This is the rear disc of a welded centrifugal fan wheel. It carries seven blades and joins the wheel to the motor. Angles are seen from the inlet.

- Motor: a 185.96 mm spigot, six M6 screws at radius 102.5 mm, the first at 22.5°, and a 3 mm index pin at −7.5° on the same radius.
- Blades: tips on a 355 mm circle. Each has two tabs, 9.2 × 1.9 mm and 1.4 mm long. The first blade's are centred at radius 126.7 mm, −35.6°, and radius 161.9 mm, −12.9°, lying 59° and 58° anticlockwise from the radius. The rest follow at 360°/7.
- The disc should reach past the tips to slow the leaving air, within a 450 mm circle.
- 7.2 N·m at 2,970 rpm; 20 % overspeed.
- Damp air, wiped surfaces.
- 3,000 plates a year.

Everything this plate has to do can be done flat, so it is laser cut from 1.52 mm S355 and needs no press tool.

The outside is 405 mm, 25 mm past the blade tips. Fourteen slots of 9.4 × 2.1 mm take the tabs with 0.2 mm of play and place the blades for welding. The tabs are shorter than the sheet is thick, so nothing stands out behind.

Welding pulls the plate, so the 186 mm bore is finished on the welded wheel and kept free of powder. It then centres with 0.04 mm of play. The screw holes are 6.6 mm and the pin hole 3.4 mm, because the spigot does the centring.

At 3,560 rpm the disc's own pull at the bore is about 39 MPa. Bending where the blades stand is added to that and has to be shown in a spin test.

CAD program (OpenSCAD, mm):

```openscad
// Back plate.

$fn = 360;

SHEET = 1.52;
DISC_R = 202.5;
BLADES = 7;
BLADE_AT = -48.5;
BLADE_T = 1.9;
BLADE_R = 173;
ENTRY_R = 112.5;
ENTRY_ANGLE = 28;
TABS_AT = [10, 32];
TAB_ARC = 3;
TAB_PLAY = 0.2;
SCREW_R = 102.5;
SCREW_AT = 22.5;
WHEEL_SCREWS = 6;
INDEX_HOLE = 3.4;
PLATE_BORE = 186;
WHEEL_HOLE = 6.6;
TAB_SLOT = [(BLADE_R + BLADE_T) * TAB_ARC * PI / 180 + TAB_PLAY, BLADE_T + TAB_PLAY];

module blade_feet() {
    for (i = [0 : BLADES - 1])
        rotate(BLADE_AT + i * 360 / BLADES)
            translate([ENTRY_R, 0])
                rotate(90 - ENTRY_ANGLE)
                    children();
}

module tab_slots() {
    blade_feet()
        for (a = TABS_AT)
            translate([0, BLADE_R + BLADE_T])
                rotate(a)
                    translate([0, -BLADE_R - BLADE_T / 2])
                        square(TAB_SLOT, center = true);
}

module wheel_holes() {
    for (i = [0 : WHEEL_SCREWS - 1])
        rotate(SCREW_AT + i * 360 / WHEEL_SCREWS)
            translate([SCREW_R, 0])
                circle(d = WHEEL_HOLE);
}

module index_hole() {
    rotate(SCREW_AT - 30)
        translate([SCREW_R, 0])
            circle(d = INDEX_HOLE);
}

module plate() {
    linear_extrude(height = SHEET)
        difference() {
            circle(r = DISC_R);
            tab_slots();
            circle(d = PLATE_BORE);
            wheel_holes();
            index_hole();
        }
}

plate();
```
